- Floor of a small tracked rover's hull: ties the sides together and carries batteries and motors. One a year, dry use.
- Datum: x forward from the middle axle, y from the centre plane.
- Hull sides: inner faces at y ±117; 3.5 mm screws at x -225, -150, -80, 24, 74, 117, 190, 230.
- Tail wall: front face at x -246; screws at y 0, ±60.
- Battery 65 x 151 mm, upright corners rounded to 4 mm radius, 2.1 kg, centred at (230, 0); M6 clamp bolts at (230, ±83.5).
- Battery 43 x 97 mm, upright corners rounded to 4 mm radius, 0.56 kg, centred at (-3, -62); M6 clamp bolts at (-32.5, -62) and (26.5, -62).
- Motor brackets: M6 at x -227 and -183, y ±70; up to 170 N up or 250 N down at a bolt.
- Rod guides: 3.5 mm wood screws at x 89 and 103, y ±96.
- Ahead of x 246, screw ends reach in to y ±117.
- All wires run above the floor; keep it light.

The side screws enter the floor's edges, so it needs thickness as well as area. I rout it from 12 mm plywood and drill the 2.5 mm edge pilots in a jig, 29 mm deep at mid-thickness.

Four openings save weight. The widest stop at y ±85, leaving 32 mm strips, so the side pilots end 3 mm short of the opening.

Each battery sits in a pocket 4 mm deep with 0.5 mm of play all round. The pocket stops it sliding, so the clamp bolts only hold it down, and 8 mm of wood remains below.

The large battery reaches x 262.5, beyond the hull sides. The floor therefore runs on to x 272 as a nose narrowed to ±98 mm, 19 mm clear of the screw ends. Motor and clamp bolts pass through 6.6 mm holes. Inside corners have 4 mm radius in the pockets and 10 mm in the openings.

CAD program (CadQuery, mm):

```python
"""Floor. With a seat for each battery."""

import cadquery as cq

NEAR, FAR = -1, 1
SIDES = {NEAR: "near", FAR: "far"}
BACK = (-1, 0, 0)
PLY = 12
ROUTER_R = 4  # inside corners of routed panels
CLEAR = {2.9: 3.2, 3: 3.4, 3.5: 3.8, 4: 4.5, 5: 5.5, 6: 6.6, 10: 10.5}
PILOT = {2.9: 2, 3: 2.1, 3.5: 2.5, 4: 2.8}
HULL_IN = 117
TAIL_X = -246
NOSE_X = 246
FLOOR_END = 272
FLOOR_CUTS, FLOOR_NOSE = [((-216, -170), (-42, 42)), ((-158, -72), (-85, 85)), ((-36, 34), (2, 85)), ((48, 166), (-85, 85))], 98
CUT_R = 10
FLOOR_SCREWS, RAIL_SCREWS = (-225, -150, -80, 230), (24, 74, 117, 190)  # x, along the floor's edge
TAIL_SCREWS = (-60, 0, 60)
EDGE_PILOT = 29
DRIVE = (-205, 175)
MOTOR_FEET, MOTOR_FOOT_Y = (-22, 22), 70
REAR_GUIDE_X = 96
REAR_GUIDE_SCREWS = (-7, 7)
REAR_GUIDE_SCREW_Y = 96
MOTOR_BATTERY, MOTOR_BATTERY_AT = (65, 151, 94), (230, 0)  # 12 V 7 Ah
LOGIC_BATTERY, LOGIC_BATTERY_AT = (43, 97, 52), (-3, -62)  # 12 V 1.3 Ah
BATTERY_SEAT = 4
CLAMP_GAP = 8
BATTERY_SEATS = [((x - w / 2 - 0.5, x + w / 2 + 0.5), (y - l / 2 - 0.5, y + l / 2 + 0.5))
                 for (w, l, _), (x, y) in ((MOTOR_BATTERY, MOTOR_BATTERY_AT), (LOGIC_BATTERY, LOGIC_BATTERY_AT))]
MOTOR_CLAMP, LOGIC_CLAMP = MOTOR_BATTERY[1] / 2 + CLAMP_GAP, LOGIC_BATTERY[0] / 2 + CLAMP_GAP
CLAMP_BOLTS = [[(MOTOR_BATTERY_AT[0], k * MOTOR_CLAMP) for k in (-1, 1)], [(LOGIC_BATTERY_AT[0] + k * LOGIC_CLAMP, LOGIC_BATTERY_AT[1]) for k in (-1, 1)]]


def drill(body, d, spots, plane, depth=None):
    """Holes that enter at the spots, on a face that lies in the plane."""
    return body.copyWorkplane(cq.Workplane(plane)).pushPoints(spots).hole(d, depth)


def oblong(xs, ys, r, z, height):
    """A block that stands on z, with its upright edges rounded."""
    return (
        cq.Workplane("XY", origin=(sum(xs) / 2, sum(ys) / 2, z))
        .rect(xs[1] - xs[0], ys[1] - ys[0])
        .extrude(height)
        .edges("|Z")
        .fillet(r)
    )


REAR_GUIDE_HOLES = [(REAR_GUIDE_X + x, s * REAR_GUIDE_SCREW_Y) for s in SIDES for x in REAR_GUIDE_SCREWS]

half = [(TAIL_X, -HULL_IN), (NOSE_X - 2, -HULL_IN), (NOSE_X - 2, -FLOOR_NOSE), (FLOOR_END, -FLOOR_NOSE)]
floor = (
    cq.Workplane("XY")
    .polyline(half + [(x, -y) for x, y in half[::-1]])
    .close()
    .extrude(PLY)
    .edges("|Z")
    .edges(cq.selectors.BoxSelector((NOSE_X - 3, -FLOOR_NOSE - 1, 0), (NOSE_X - 1, FLOOR_NOSE + 1, PLY)))
    .fillet(ROUTER_R)
)
for cut in FLOOR_CUTS:
    floor = floor.cut(oblong(*cut, CUT_R, 0, PLY))
for seat in BATTERY_SEATS:
    floor = floor.cut(oblong(*seat, ROUTER_R, PLY - BATTERY_SEAT, BATTERY_SEAT))

top = cq.Plane(origin=(0, 0, PLY), xDir=(1, 0, 0), normal=(0, 0, 1))
floor = drill(floor, CLEAR[6], sum(CLAMP_BOLTS, []) + [(DRIVE[0] + x, s * MOTOR_FOOT_Y) for x in MOTOR_FEET for s in SIDES], top)
floor = drill(floor, PILOT[3.5], REAR_GUIDE_HOLES, top)
for s in SIDES:
    edge = cq.Plane(origin=(0, s * HULL_IN, PLY / 2), xDir=(1, 0, 0), normal=(0, s, 0))
    floor = drill(floor, PILOT[3.5], [(x, 0) for x in FLOOR_SCREWS + RAIL_SCREWS], edge, EDGE_PILOT)
tail = cq.Plane(origin=(TAIL_X, 0, PLY / 2), xDir=(0, 1, 0), normal=BACK)
floor = drill(floor, PILOT[3.5], [(y, 0) for y in TAIL_SCREWS], tail, EDGE_PILOT)

result = floor
```
